In a robot vacuum, filtered air has to get from the dust box to the blower under a flat deck, at up to 3,000 Pa below the room's pressure. With x across, y forward and z up from the floor, the dust box's outlet is 52 x 7 mm, centred on x = 0 from z = 53 to 60 in a face at y = -46, and a rubber seal with a foot 2 mm wide will be glued round the matching opening, on a face at about y = -43.3. The blower is 64 mm across with its middle at (0, 26), its top is at z = 58.5 with a 26 mm eye, and a foam ring 2.5 mm thick and 38 mm wide lies on it; the deck's underside is at z = 70.3, another duct begins at x = 42, the roller head rises to z = 43.8, and 100,000 a year are needed.

The deck can serve as the roof, so the duct is an open tray in ABS, ultrasonically welded to the deck's underside. Suction presses it against the deck and does not peel the weld. A flat 2 mm rim would have no ridge to melt first, so the weld would be patchy and could leak. The rim therefore has a pointed ridge 0.6 mm wide and 0.45 mm high along its middle, all the way round. Spread over the rim, it melts to a film about 0.08 mm thick, and the tray hangs lower by that much.

At the rear its underside is at z = 49, low enough for the whole outlet. It then ramps up between y = -22 and -9 to 60.2 mm, before the blower's edge at y = -6. Less the weld's film, that leaves about 1.6 mm for the 2.5 mm foam ring, which is squeezed by 0.9 mm.

Over the blower the passage is 8.5 mm high and narrows from 60 mm to about 48 mm at the eye's edge. That is still some 410 mm², more than the outlet's 360 mm². The front end is rounded about the eye.

The floor is 1.6 mm thick. At 3,000 Pa over a 60 mm span it sees about 3 MPa. The tray draws straight from the mould, and one slide forms the opening in the 2 mm rear wall.

The part in CadQuery (millimetres):

```python
"""Duct. A tray from the filter's outlet to the blower's eye; the shell's deck is its roof."""

from math import cos, radians, sin, tan
import cadquery as cq

RIB_DRAFT = 0.6
WALL = 2
ROOF_Z = 70.3
FAN_AT = (0, 26)
FAN_EYE = 26
DUCT_W, DUCT_R, DUCT_Y, DUCT_Z, DUCT_RAMP = 64, 22, -43.3, (49, 60.2), (-22, -9)
OUTLET_W, OUTLET_Z = 52, (53, 60)
RIDGE_W, RIDGE_H = 0.6, 0.45  # on the rim; the ultrasonic weld melts it first


def polar(r, angle, about=(0, 0)):
    return about[0] + r * cos(radians(angle)), about[1] + r * sin(radians(angle))


def duct_outline(z, grow=0, spread=0):
    """The outline at height z; spread moves each side outward, parallel to itself."""
    w, y = DUCT_W / 2 + grow, DUCT_RAMP[1]
    r = DUCT_R + grow
    end_x, end_y = polar(r, 16, FAN_AT)
    slope = (end_y - y) / (end_x - w)
    y += spread * (sin(radians(16)) + slope * (1 - cos(radians(16))))
    w, r, front = w + spread, r + spread, DUCT_Y - grow - spread
    return (
        cq.Workplane("XY", origin=(0, 0, z))
        .moveTo(-w, front)
        .lineTo(w, front)
        .lineTo(w, y)
        .lineTo(*polar(r, 16, FAN_AT))
        .threePointArc(polar(r, 90, FAN_AT), polar(r, 164, FAN_AT))
        .lineTo(-w, y)
        .close()
        .val()
    )


def prism(grow, z0, z1, lean):
    """The duct's outline from z0 to z1, narrowing toward z1 by the draft angle."""
    spread = -abs(z1 - z0) * tan(radians(lean))
    wires = [duct_outline(z0, grow), duct_outline(z1, grow, spread)]
    return cq.Workplane(obj=cq.Solid.makeLoft(wires, True))


(z0, z1), (y0, y1) = DUCT_Z, DUCT_RAMP


def under(t):
    """All that lies below the floor, raised by t."""
    return (
        cq.Workplane("YZ")
        .polyline([(-60, 0), (-60, z0 + t), (y0 - t / 2.7, z0 + t), (y1 - t / 2.7, z1 + t), (60, z1 + t), (60, 0)])
        .close()
        .extrude(50, both=True)
    )


eye = cq.Workplane("XY", origin=(*FAN_AT, z1)).circle(FAN_EYE / 2).extrude(2)

outlet_y0, outlet_y1 = DUCT_Y - 1, DUCT_Y + WALL + 0.5
outlet = (
    cq.Workplane("XY")
    .box(OUTLET_W, outlet_y1 - outlet_y0, OUTLET_Z[1] - OUTLET_Z[0])
    .edges("|Y")
    .fillet(2)
    .translate((0, (outlet_y0 + outlet_y1) / 2, sum(OUTLET_Z) / 2))
)

# as moulded, before it melts
ridge = prism((RIDGE_W - WALL) / 2, ROOF_Z, ROOF_Z + RIDGE_H, 30).cut(
    prism(-(RIDGE_W + WALL) / 2, ROOF_Z, ROOF_Z + RIDGE_H, -30)
)

duct = (
    prism(0, ROOF_Z, z0, RIB_DRAFT)
    .cut(under(0))
    .cut(prism(-WALL, ROOF_Z, z0, RIB_DRAFT).cut(under(1.6)))
    .cut(eye)
    .cut(outlet)
    .union(ridge)
)

result = duct
```
